Every robot we ship, 400 a year, must carry its type, serial number, mass, supply and payload where an installer can read them. We need the plate for that text.

It goes on the flat, painted side of the cast base's rear box. Measured from the base's turning axis, the free area runs from 154 to 219 mm back, and from 10 to 180 mm above the bed. The surface leans by 1° but is otherwise plain. There are cables and a circuit board's wiring behind the wall, so it must not be pierced. The plate carries no load. It gets wiped with oily rags and cleaner, and has to stay legible and attached for the robot's life. People brush past it.

Wiping and cleaner rule out a paper label, and a wall that mustn't be pierced rules out rivets or screws. The plate is therefore thin sheet, bonded on.

It is 5052-H32, 0.6 mm thick. That is stiff enough to stay flat while it is bonded, and too thin to catch a sleeve. Bare aluminium stands up to wiping. At this volume the outline is laser cut, with no punch to pay for, and tumbling takes off the burr.

The plate is 44 mm square, which leaves room for several lines of text and fits the 65 mm wide area with about 20 mm to spare in all. Corners of R2 leave no sharp point to scratch a hand or to start peeling. It has no holes, so the whole back is bonding area: 44 × 44 = 1,936 mm², less the corners.

The part in FreeCAD (millimetres):

```python
"""Rating plate."""

import FreeCAD as App
import Part
from FreeCAD import Vector

RATING_PLATE = (44, 44)


def slab(w, h, r, t):
    """A w x h plate of thickness t, centred on the origin, with corners rounded to r."""
    box = Part.makeBox(w, h, t, Vector(-w / 2, -h / 2, 0))
    upright = [e for e in box.Edges if e.BoundBox.ZLength > t / 2]
    return box.makeFillet(r, upright)


LABEL_T = 0.6

result = slab(*RATING_PLATE, 2, LABEL_T)
Part.show(result)
```
